- Joins a gauge's pointer to its spindle at whatever angle calibration calls for; must come off again for a correction.
- Datum: the spindle's front end, measured backward.
- Spindle: tapered 1:16, 1.002 across at the end, growing to 1.26 at 4.1; diameter within ±0.01.
- Pointer: aluminium, 0.3 thick, hole 2.5, underside at 1.1, with 0.4 of scatter allowed; fixed to the hub for good.
- Dial: face at 3.6, with a 4 mm hole.
- Torque: under 0.1 N mm in use, with a knock now and then when the pointer meets its stop.
- Push available: 130 N along the spindle.
- Visible, indoors; 200,000 a year.

A wedge on the spindle's taper needs no key or screw and holds at any angle. The bore runs 1:16 through the full 2.7 length, from 1.17 at the back to 1.00 in front. With 130 N and a friction of 0.15, the wedge's normal force is 130 / (0.15 + 1/32) = 717 N. It holds 0.15 x 717 x 0.54 = 58 N mm, far above what the pointer asks.

Height depends on diameter sixteenfold. The bore is held to ±0.015, which with the spindle's ±0.01 makes ±0.4 mm.

The pointer sits on a 2.5 neck against a flange 4.6 across and 0.8 thick. A bead 3.0 across is staked up behind it. The 2.0 nose lengthens the grip and ends 0.9 above the dial.

It is headed from C260 brass, pierced, and nickel-plated because it is seen.

The part in CadQuery (millimetres):

```python
"""Hub. The bead is staked up behind the pointer, which lies on z = 0."""

import cadquery as cq

STAKE_H = 0.4
HUB_D, SEAT_D = 4.6, 1
POINTER_T = 0.3
SEAT_TAPER = 1 / 16
HUB_T, HUB_NECK, HUB_BEAD, HUB_NOSE, HUB_BACK = 0.8, 2.5, 3, 2, 1.6
HUB_L = HUB_BACK + POINTER_T + HUB_T


def hub_bore():
    return (
        cq.Workplane("XZ")
        .polyline([
            (0, -HUB_BACK),
            ((SEAT_D + HUB_L * SEAT_TAPER) / 2, -HUB_BACK),
            (SEAT_D / 2, HUB_L - HUB_BACK),
            (0, HUB_L - HUB_BACK),
        ])
        .close()
        .revolve(360, (0, 0), (0, 1))
    )


hub = (
    cq.Workplane("XY", origin=(0, 0, -HUB_BACK))
    .circle(HUB_NOSE / 2).extrude(HUB_BACK - STAKE_H)
    .faces(">Z").workplane().circle(HUB_BEAD / 2).extrude(STAKE_H)
    .faces(">Z").workplane().circle(HUB_NECK / 2).extrude(POINTER_T)
    .faces(">Z").workplane().circle(HUB_D / 2).extrude(HUB_T)
    .edges(">Z").fillet(0.2)
    .cut(hub_bore())
)

result = hub
```
